One non-return flap has to serve three places in a pool robot, so we need 120,000 a year.

Every seat is a plastic wall 3 mm thick with three 4 mm holes in a line, 50 mm apart. Measure from that line.
- Filter inlet: an opening 122 mm wide, from 5 to 26.5 mm off the line. The flap lies on top. The pump's flow of 13 m³/h must swing it up by about 60°, and it must fall shut when the pump stops, so that dirt stays in.
- Two hull drains: rows of slots from 11 to 25 mm off the line, within 60 mm either side of the middle. Here the flap is under the floor. The pump's suction closes it, and the water's weight opens it when the robot is lifted out.

It is fitted by hand without tools and lives in chlorinated water.

A hinge would add pieces and collect sand. A sheet of rubber that bends beside its fixing does the same work, and EPDM stands chlorine for years.

The inlet sets the size. The sheet is 136 by 36 mm and reaches 30 mm from the plugs, so it laps the opening by 7 mm at the sides and 3.5 mm at the far edge. That also covers both drains with room to spare. At 1.5 mm it is thin enough for the flow to lift.

Three plugs are moulded on. Their 3.9 mm stems fill the 4 mm holes, and barbs of 5.4 mm snap out behind the 3 mm wall. The tips are tapered, so a thumb can push them through.

The flap is pressed in a two-part mould, and the barbs strip out of the core because the rubber gives.

CAD program (CadQuery, mm):

```python
"""Flap. A rubber flap with three push-through plugs; it serves the inlet and both drains."""

import cadquery as cq

WALL = 3
FLAP, FLAP_PLUGS = (136, 36, 1.5), (-50, 0, 50)

length, width, thick = FLAP
flap = (
    cq.Workplane("XY", origin=(0, 6 - width / 2, 0))
    .box(length, width, thick, centered=(True, True, False))
    .edges("|Z")
    .fillet(4)
)

plug = (
    cq.Workplane("XZ")
    .polyline([(0, 0), (1.95, 0), (1.95, -WALL), (2.7, -WALL), (2.7, -WALL - 0.5), (1.2, -WALL - 3.5), (0, -WALL - 3.5)])
    .close()
    .revolve(360, (0, 0, 0), (0, 1, 0))
)
for x in FLAP_PLUGS:
    flap = flap.union(plug.translate((x, 0, 0)))

result = flap
```
